Hot coolant leaves the engine of a generator set at its thermostat housing and must reach the radiator's top tank. Design the pipe between the two hose ends; the ends themselves, S235 of 70 mm outside diameter and 3 mm wall, already exist and become part of the pipe.

Datum: the joint with the radiator's hose end. x runs toward the engine, z up.
- Radiator joint: (0, 0, 0), with the pipe leaving along +x.
- Engine joint: (657, 0, −366), with the pipe arriving straight down.
- A fan guard lies below: its top is at z = −131 as far as x = 351, and falls away behind that.

Coolant reaches about 100 °C at 1 bar. Air must find its own way up to the radiator, where the vent is. The rubber hoses take up the engine's movement. 400 a year.

Air decides the route. Any hump between engine and radiator would trap a bubble, so the pipe climbs from the engine and never dips: straight up, then two bends of about 42° and 40°, a long run rising at 8°, and a last small bend into the level end. All of it lies in one plane, well above the guard.

S235 tube of 70 × 3 matches the ends and can be butt welded to them. Pressure hardly matters: 0.1 × 64 / (2 × 3) = 1.1 MPa. The wall is there for bending and rust.

All three bends have a centreline radius of 105, one and a half diameters, so one mandrel tool makes them. The outside of a bend thins to about 3 × 105 / 140 = 2.3 mm. At least 110 mm of straight tube remains at each end for the clamps of the bender.

It is powder coated after its ends are welded on.

The part in FreeCAD (millimetres):

```python
"""Top water pipe, in the generator set's frame: the joint with the radiator's hose end, the brief's datum, lies at (-369, -60, 1882); the axes point the same way."""

import math
import FreeCAD as App
import Part
from FreeCAD import Vector

FAN_Z = 1162
COOLER = Vector(0, 0, FAN_Z)
WATER_D = 70
PIPE_WALL = 3
WATER_PORT = (-60, 720)
WATER_STUB_END = -405
JOINT_GAP = 16
PIPE_END_L = 20  # a turned end carries the bead of each pipe; it is butt welded on and the seam dressed
SHAFT_Z = 715
ENGINE = Vector(0, 0, SHAFT_Z)
THERMOSTAT_X, THERMOSTAT_TOP = 288, 765


def bent_line(points, radius):
    """Straights through the points, with an arc of the given radius in each corner."""
    edges, start = [], points[0]
    for before, p, after in zip(points, points[1:], points[2:]):
        a, b = (before - p).normalize(), (after - p).normalize()
        half = a.getAngle(b) / 2
        arc_start = p + a * (radius / math.tan(half))
        arc_middle = p + (a + b).normalize() * (radius / math.sin(half) - radius)
        arc_end = p + b * (radius / math.tan(half))
        edges.append(Part.LineSegment(start, arc_start).toShape())
        edges.append(Part.Arc(arc_start, arc_middle, arc_end).toShape())
        start = arc_end
    edges.append(Part.LineSegment(start, points[-1]).toShape())
    return Part.Wire(edges)


def piped(points, d, bend, bore):
    """A tube or hose through the points, with bends of one radius."""
    path = bent_line(points, bend)
    outside, inside = [
        path.makePipeShell([Part.Wire(Part.makeCircle(size / 2, points[0], points[1] - points[0]))], True, False)
        for size in (d, bore)
    ]
    return outside.cut(inside)


def pipe_mouths(way):
    """Both ends of a pipe, each with the way into it."""
    return [(way[0], (way[1] - way[0]).normalize()), (way[-1], (way[-2] - way[-1]).normalize())]


def between_ends(way):
    """The bent tube of a pipe, between its two welded ends."""
    first, last = [mouth + inward * PIPE_END_L for mouth, inward in pipe_mouths(way)]
    return [first, *way[1:-1], last]


TOP_WATER = [COOLER + Vector(WATER_STUB_END + JOINT_GAP, *WATER_PORT), COOLER + Vector(-250, *WATER_PORT), Vector(150, WATER_PORT[0], 1824),
             Vector(THERMOSTAT_X, WATER_PORT[0], 1672), ENGINE + Vector(THERMOSTAT_X, WATER_PORT[0], THERMOSTAT_TOP + JOINT_GAP)]
WATER_BEND = 105

result = piped(between_ends(TOP_WATER), WATER_D, WATER_BEND, WATER_D - 2 * PIPE_WALL)
Part.show(result)
```
